We need the foot of a spray robot, 40 a year. Take the waist axis and the pedestal's top as datum, with y forward.

Four M16 screws hold it down at x ±222, y −188 and 180; they must be reachable from outside. A steel deck lies 220 mm up. Its M10 screws come down at x ±225, y −265, −110, 120 and 232, except that the left rear one is at (−246, −268).

The waist motor hangs from the deck at y −180, down to 2 mm above the pedestal, and is serviced from behind. A window in the pedestal, x ±150 and y −245 to −15, lets it drop clear of its gearbox. A rear cover takes two M6 at x ±135, 52 mm up.

On the right a connector box lies against the wall, at y −220 to 20 and from 160 mm up. It needs ways of 40 and 18 mm at y −40 and −77, 192 mm up. On the left a motor box stands 25 mm off the wall, at y −105 to 335 and up to 170 mm. The booth's earth strap needs a bare M6 seat.

Tilting reaches 1.4 kN m. The machine stands unanchored, so weight is welcome.

Cast iron suits a part that never moves and whose weight steadies the machine. At 40 a year it is sand cast round a core, with 11 mm outer walls, 14 mm where they step inward, 8 mm sills and 1.5° of draft.

The sides step inward between upright ribs. This leaves sills 112 mm up, where the M16 screws stand in the open, each over a solid post at least 42 mm across. The motor box later hides the left front one and the connector box the right rear one, so each box must come off before its screw is turned again. A sand-cast sill is too rough and uneven to bear a screw's 24 mm head squarely, and the screw could work loose as the high spots crush, so each head has a spot face 28 mm across and 1 mm deep. With the arm out over a corner, tilting falls mostly on two opposite screws, 0.577 m apart, and adds about 1,400 / 0.577 = 2.4 kN to one. The ribs rise to the deck and take its M10 threads; the odd left rear screw has a boss of its own.

On the right the middle bay stays flat, so the two cable ways pass one plain wall behind the connector box.

The rear is open for 240 mm across, from 65 mm up to the top, to reach the motor. A rib at the left rear corner carries the earth strap's milled seat. Four small holes in the sills hold the casting while its rims are milled.

The part in CadQuery (millimetres):

```python
"""Base. Its z counts from the floor: the pedestal's top is at z = 480."""

import math
import cadquery as cq

DRAFT = 1.5
HANDS = (1, -1)  # right, left


def grid(across, along, x=0, y=0):
    return [(x + i * across / 2, y + j * along / 2) for i in (-1, 1) for j in (-1, 1)]


def block(plan, r, z0, z1, draft=0, inset=0):
    """The rounded rectangle (x0, x1, y0, y1) raised from z0 to z1, drawn in by the draft."""
    x0, x1, y0, y1 = plan
    sketch = cq.Sketch().rect(x1 - x0 - 2 * inset, y1 - y0 - 2 * inset)
    if r:
        sketch = sketch.vertices().fillet(r - inset)
    return (
        cq.Workplane("XY", origin=((x0 + x1) / 2, (y0 + y1) / 2, z0))
        .placeSketch(sketch)
        .extrude(z1 - z0, taper=draft)
    )


def post(points, d, z0, z1):
    """Drafted round bosses that stand on z0 and are d across at z1."""
    height = abs(z1 - z0)
    foot = d / 2 + height * math.tan(math.radians(2))
    low, high = (foot, d / 2) if z1 > z0 else (d / 2, foot)
    cone = cq.Solid.makeCone(low, high, height)
    return (
        cq.Workplane("XY", origin=(0, 0, min(z0, z1)))
        .pushPoints(points)
        .eachpoint(lambda loc: cone.moved(loc), True)
    )


BASE_LOW = 480
DECK_LOW = 700
BASE_HALF, BASE_REAR, BASE_FRONT = 245, -298, 258
ANCHOR_BOLTS = grid(444, 368, 0, -4)
BASE_PLAN, BASE_R = (-BASE_HALF, BASE_HALF, BASE_REAR, BASE_FRONT), 20
BASE_WALL, SILL, RECESS = 11, 592, 205
RIBS = (-265, -110, 120, 232)
CORNER_BOSS, CORNER_D = (-246, -268), 30  # takes the left rear screw
DECK_BOLTS = [CORNER_BOSS if (side, y) == (-1, RIBS[0]) else (side * 225, y) for side in HANDS for y in RIBS]
BASE_POCKETS = [(side, RIBS[k] + 13, RIBS[k + 1] - 13) for side in HANDS for k in range(3) if (side, k) != (1, 1)]
COVER_HIGH = 660
REAR = cq.Plane(
    origin=(0, BASE_REAR + (COVER_HIGH - BASE_LOW) * math.tan(math.radians(DRAFT)), COVER_HIGH),
    xDir=(1, 0, 0),
    normal=(0, -math.cos(math.radians(DRAFT)), math.sin(math.radians(DRAFT))),
)
COVER_SCREWS = grid(270, 256)
DECK_HALF = 241
JUNCTION = cq.Plane.named("YZ", origin=(DECK_HALF, -100, 738))
JUNCTION_WAY = (60, -66)
GROMMET_D = 40
AIR_WAY, AIR_WAY_D = (23, -66), 18
BOND_RIB, BOND_RIB_TOP, BOND_HIGH = (-268, -228, -290, -246), 657, 645  # takes the booth's bonding strap
BOND_SCREW = (-251, -284, BOND_HIGH)
BOND_SEAT, BOND_SEAT_LOW = (-282, -238, BOND_SCREW[1] - 15, BOND_SCREW[1]), BOND_HIGH - 8  # milled flat and left bare under the strap
CLAMP_HOLES = grid(440, 284)  # hold the casting while its rims are milled


def side_rect(side, x0, x1, y0, y1):
    return (*sorted((side * x0, side * x1)), y0, y1)


def base_skin():
    skin = (
        block(BASE_PLAN, BASE_R, BASE_LOW, DECK_LOW, DRAFT)
        .union(block(BOND_RIB, 7, BASE_LOW, BOND_RIB_TOP, DRAFT))
        .union(post([CORNER_BOSS], CORNER_D, BOND_RIB_TOP, DECK_LOW))
    )
    for side, y0, y1 in BASE_POCKETS:
        skin = skin.cut(block(side_rect(side, RECESS - 3, 300, y0, y1), 10, DECK_LOW, SILL, DRAFT))
    return skin


def base_room():
    """The room inside."""
    room = block(BASE_PLAN, BASE_R, BASE_LOW, DECK_LOW, DRAFT, BASE_WALL)
    for side, y0, y1 in BASE_POCKETS:
        rear = y0 - (60 if y0 < RIBS[1] else 32)
        front = y1 + (60 if y1 > RIBS[2] else 32)
        plan = side_rect(side, RECESS - BASE_WALL - 6, 300, rear, front)
        room = room.cut(block(plan, 10, DECK_LOW, SILL - 8, DRAFT))
    return room.cut(post(ANCHOR_BOLTS, 42, SILL - 8, BASE_LOW))


base = (
    base_skin()
    .cut(base_room())
    .cut(block((-120, 120, BASE_REAR - 30, BASE_REAR + 40), 0, DECK_LOW, 545, DRAFT))  # reaches the waist drive
    .cut(block(BOND_SEAT, 7, BOND_SEAT_LOW, DECK_LOW))
)

# M10 deck threads; a blind thread runs out in its core hole
base = (
    base.copyWorkplane(cq.Workplane("XY", origin=(0, 0, DECK_LOW)))
    .pushPoints(DECK_BOLTS)
    .hole(8.5, 24 + 3)
    .pushPoints(DECK_BOLTS)
    .hole(10, 24)
)

# anchor bolts, with spot faces under the M16 heads, and clamp holes
base = (
    base.copyWorkplane(cq.Workplane("XY", origin=(0, 0, SILL)))
    .pushPoints(ANCHOR_BOLTS)
    .cboreHole(17.5, 28, 1, SILL - BASE_LOW + 1)
    .pushPoints(CLAMP_HOLES)
    .hole(6.6, 9)
)

# M6 cover threads
base = (
    base.copyWorkplane(cq.Workplane(REAR))
    .pushPoints(COVER_SCREWS[::2])
    .hole(6, BASE_WALL + 1)
)

# cable and air ways
base = (
    base.copyWorkplane(cq.Workplane(JUNCTION))
    .pushPoints([JUNCTION_WAY])
    .hole(GROMMET_D, BASE_WALL + 3)
    .pushPoints([AIR_WAY])
    .hole(AIR_WAY_D, BASE_WALL + 3)
)

# M6 bonding screw
base = (
    base.copyWorkplane(cq.Workplane("XZ", origin=BOND_SCREW))
    .pushPoints([(0, 0)])
    .hole(5, 12 + 2)
    .pushPoints([(0, 0)])
    .hole(6, 12)
)

result = base
```
